- Two are used in a coolant tank: one over the outlet, to stop a vortex from drawing air into the pump, and one over the return, to break its jet.
- Datum: the outlet's centre in the flat 304 floor, on the tank's axis. The return's centre is 48 mm away. Both have 8 mm bores that open flush with the floor.
- The tank's wall has an inside radius of 69 mm.
- Flow: 8 L/min through each bore.
- The liquid is normally 97 mm deep and may fall to 55 mm before the chiller stops. A level sensor reads it from inside the tank.
- Returning coolant shouldn't run straight to the outlet.
- Water-glycol or ethanol, −40 to 35 °C. No access once the tank is closed.
- 1,200 a year.

Through an 8 mm bore, 8 L/min moves at 133 cm³/s / 0.5 cm² = 2.7 m/s. Pointing upward, such a jet would reach the surface through 97 mm of liquid and upset the level reading. Over the outlet the trouble is the reverse: a vortex needs a free path down to the hole. A small bridge cures both, so one part serves twice.

It is 26 mm wide, 36 mm long and 10 mm high, folded from 1 mm sheet. The two open ends give 2 x 24 x 9 = 430 mm², over eight times the bore, and the flow slows to about 0.3 m/s. Its roof stays well under the lowest liquid level.

The legs stand across the line from return to outlet, so coolant has to leave sideways. Placed that way over the return, the corners keep 5 mm from the tank's wall.

304 matches the floor, to which the legs are welded.

The part in build123d (millimetres):

```python
"""Tank baffle. A bridge over the outlet, against a vortex, and one over the return, against its jet."""

import math
from build123d import *

SKIN = 1
BAFFLE = (26, 36, 10)


def route(corners, radius):
    """Straights through the corners with an arc at each; one radius, or one for each corner."""
    p = [Vector(c) for c in corners]
    edges, last = [], p[0]
    for a, b, c, r in zip(p, p[1:], p[2:], radius if isinstance(radius, list) else [radius] * len(p)):
        u, v = (b - a).normalized(), (c - b).normalized()
        back = r * math.tan(math.radians(u.get_angle(v)) / 2)
        if (b - u * back - last).length > 0.001:
            edges.append(Edge.make_line(last, b - u * back))
        last = b + v * back
        if r:
            edges.append(Edge.make_tangent_arc(b - u * back, u, last))
    return Wire(edges + [Edge.make_line(last, p[-1])])


def folded(plane, corners, t, start, end, radius=None):
    """Sheet of thickness t folded inside these corners, which run anticlockwise, and drawn along the plane's normal."""
    with BuildPart() as part:
        with BuildSketch(plane.offset(start)):
            with BuildLine():
                add(route(corners, radius or 2 * t))
                offset(amount=t, side=Side.LEFT)
            make_face()
        extrude(amount=end - start, dir=plane.z_dir)
    return part.part


x, y, z = BAFFLE[0] / 2, BAFFLE[1] / 2, BAFFLE[2]

result = folded(Plane.XZ, [(x, 0), (x, z), (-x, z), (-x, 0)], SKIN, -y, y)
```
